A round, powder-coated shield of 2 mm aluminium sheet, 540 mm in outside diameter, is held to a 4 mm ring inside it by welds and three M6 × 10 button-head screws. Under each head we want a part that spreads the clamp over the coated sheet. Taking the screw's axis as datum, at the two front screws the shield's upper edge is 15 mm above it, and a lift-off cover begins 4 mm higher still, which must not be fouled. The ring is tapped right through. There is no load besides the screw's clamp, and the place is dry and visible. Yearly need: 90.

The screw's head is only 10.5 mm across and would bite through the coating. A thin plate, rolled to the shield's 270 mm radius so that it lies flat all over, spreads the clamp.

It can grow along the circumference but hardly upward, so I make it 66 mm long and 22 mm high. Its top edge then stays 4 mm below the shield's own edge and 8 mm below the lift-off cover.

The screw has 10 mm of length to share. Plate, sheet and ring take 1 + 2 + 4 = 7 mm, so the ring's whole thread is used. A thicker plate would gain little, and 1 mm rolls easily. I cut it from 5052, as the shield is aluminium too, with one 6.6 mm hole in the middle, and powder-coat it.

CAD program (FreeCAD, mm):

```python
"""Catch plate."""

import FreeCAD as App
import Part
from FreeCAD import Vector

UP = Vector(0, 0, 1)
RIGHT = Vector(1, 0, 0)
CLEAR = {3: 3.4, 4: 4.5, 5: 5.5, 6: 6.6, 8: 9, 10: 11, 16: 16.5, 20: 20.5, 22: 22.5}
DRUM_R = 270
CATCH_T = 1


def profile(points):
    """A closed outline."""
    corners = [Vector(0, y, z) for y, z in points]
    return Part.Face(Part.makePolygon(corners + corners[:1]))


def drum_skin(outline, t):
    """What an outline, seen along x, cuts from a sheet rolled to lie on the drum."""
    outer = Part.makeCylinder(DRUM_R + t, 200, Vector(0, 0, -100))
    inner = Part.makeCylinder(DRUM_R, 200, Vector(0, 0, -100))
    # the seams lie on the far side of the drum
    sheet = outer.cut(inner).rotated(Vector(0, 0, 0), UP, 180)
    return outline.extrude(RIGHT * (DRUM_R + 10)).common(sheet)


plate = drum_skin(profile([(-33, -11), (33, -11), (33, 11), (-33, 11)]), CATCH_T)
hole = Part.makeCylinder(CLEAR[6] / 2, 20, Vector(DRUM_R + 8, 0, 0), -RIGHT)

result = plate.cut(hole)
Part.show(result)
```
